We bolt heavy units under a wagon deck with stainless M8 screws that pass vertically through a thin-walled frame tube. Tightening them would crush the tube, so I need a piece inside it that carries the clamp.

- Tube: 6061 aluminium, 25 mm high, 38 mm wide, 2 mm wall, laid flat.
- The deck sheet lies on the tube's upper face and is welded on later. The piece goes in from above before that, through a hole that we drill to suit you.
- It stands on the inside of the lower wall and ends level with the tube's upper face.
- The screw's head is 14 mm across. Its position scatters by 1 mm each way.
- Clamp force: 12 kN.
- Outdoors, wet, -30 to 40 °C.

We need 1,600 a year.

The length follows from the tube: 25 mm less the 2 mm lower wall is 23 mm. The bore is 10 mm, which gives an M8 screw its 1 mm of scatter all round.

I make the outside 14 mm, as wide as the screw's head, so the clamp runs straight down. With a 0.3 mm chamfer, each end face has π/4 x (13.4² - 10²) = 62 mm². At 12 kN that is 192 MPa, and 6061-T6 yields at about 275. A 12 mm sleeve would have less than half the area and would yield. Welding heat takes that strength away: within about 30 mm of a seam, 6061-T6 can fall to some 115 MPa, and the sleeve would yield too. So keep the deck's weld stitches at least 30 mm clear of every sleeve.

It is the same metal as the tube, so the two make no corrosion couple in the wet. The stainless screw does make one with the bore: grease its shank, but not the end that takes the nut. Drawn tube already has both diameters. The lathe only faces it to length and chamfers the outer edges, which help it into its hole. Drill that hole 14.2 mm, through the upper wall only; the lower wall gets 10 mm for the screw.

The part in OpenSCAD (millimetres):

```openscad
// Rail sleeve.

$fn = 96;

FOOT_HOLE = 10;
TUBE = 25;
TUBE_WALL = 2;
CRUSH_D = 14;

module crush_sleeve(length, bore, edge = 0.3) {
    rotate_extrude()
        polygon([
            [bore / 2, 0],
            [CRUSH_D / 2 - edge, 0],
            [CRUSH_D / 2, edge],
            [CRUSH_D / 2, length - edge],
            [CRUSH_D / 2 - edge, length],
            [bore / 2, length]
        ]);
}

crush_sleeve(TUBE - TUBE_WALL, FOOT_HOLE);
```
